Two sliding rods carry a forklift's pallet flap. Their tails need joining, and a switch must notice when they move.

- The rods are 9.8 mm in diameter and 170 mm apart. Each has an M5 thread in its end.
- Springs push the rods forward. At rest, the joining piece must stop them on two bush flanges, 18 mm in diameter, one around each rod.
- An inductive switch of 12 mm diameter and 4 mm range sits midway between the rods. Its face is 2 mm ahead of the joining piece at rest.
- The switch must drop out after about 3 mm of rod travel.
- The air is indoor and dusty, and the piece gets no care.

Quantity: 150 a year.

One flat strip can be joint, stop and switch target at once. It is mild steel because an inductive switch sees steel at its full range; aluminium would shorten it.

The strip is 190 × 20 × 3 mm, laser-cut with 5 mm corners. Its 20 mm width covers the 12 mm switch face with 4 mm to spare on each side, so small errors in height do not matter. After 3 mm of travel the gap is 5 mm, beyond the switch's range.

Two 5.5 mm holes, 170 mm apart, take the M5 screws. They are smaller than the rods, so the strip bears squarely on the rod ends, and their slight play lets both rods run free.

The springs press it onto the flanges right at the rods, and its middle is not bent by them. Three millimetres is therefore enough. Zinc plating protects it without a thick coat on the stop faces.

CAD program (build123d, mm):

```python
"""Flap vane. Joins the rods' tails. At rest it lies on the rear bushes and damps the switch, which drops out after 3 mm of travel."""

from build123d import *

SUB = Mode.SUBTRACT
CLEAR = {3: 3.4, 4: 4.5, 5: 5.5, 6: 6.6, 8: 9, 10: 11, 12: 13.5, 16: 17.5, 20: 22}  # ISO 273 medium


def plan(z=0):
    """Sketch plane (x, y) that faces up."""
    return Plane.XY.offset(z)


def grid(us, vs):
    return [(u, v) for u in us for v in vs]


def pair(u, about=0):
    return (about - u, about + u)


def box_points(u0, u1, v0, v1, r=0):
    return [(u0, v0, r), (u1, v0, r), (u1, v1, r), (u0, v1, r)]


def outline(points, plane=Plane.XY):
    """A sketch through corners (u, v) or (u, v, radius)."""
    turn = sum(a[0] * b[1] - a[1] * b[0] for a, b in zip(points, [*points[1:], points[0]]))
    with BuildSketch(plane) as sketch:
        Polygon(*[p[:2] for p in points[:: 1 if turn > 0 else -1]], align=None)
        for p in points:
            if len(p) == 3 and p[2]:
                fillet(sketch.vertices().sort_by_distance((p[0], p[1], 0))[0], p[2])
    return sketch.sketch


def block(x0, x1, y0, y1, z0, z1, r=0, mode=Mode.ADD):
    extrude(outline(box_points(x0, x1, y0, y1, r), plan(z0)), z1 - z0, mode=mode)


def bosses(plane, spots, d, height, mode=Mode.ADD):
    """Round bosses that rise from the plane, or sink from it if the height is negative."""
    with Locations(*[plane * Pos(u, v, height / 2) for u, v in spots]):
        Cylinder(d / 2, abs(height), mode=mode)


def holes(plane, spots, d, depth):
    """Plain holes, along the plane's normal if depth is positive."""
    bosses(plane, spots, d, depth, SUB)


FLAP_ROD_AT = (85, 44)
VANE_T = 3

with BuildPart() as vane:
    block(*pair(FLAP_ROD_AT[0] + 10), -10, 10, 0, VANE_T, 5)
    holes(plan(), grid(pair(FLAP_ROD_AT[0]), [0]), CLEAR[5], VANE_T)

result = vane.part
```
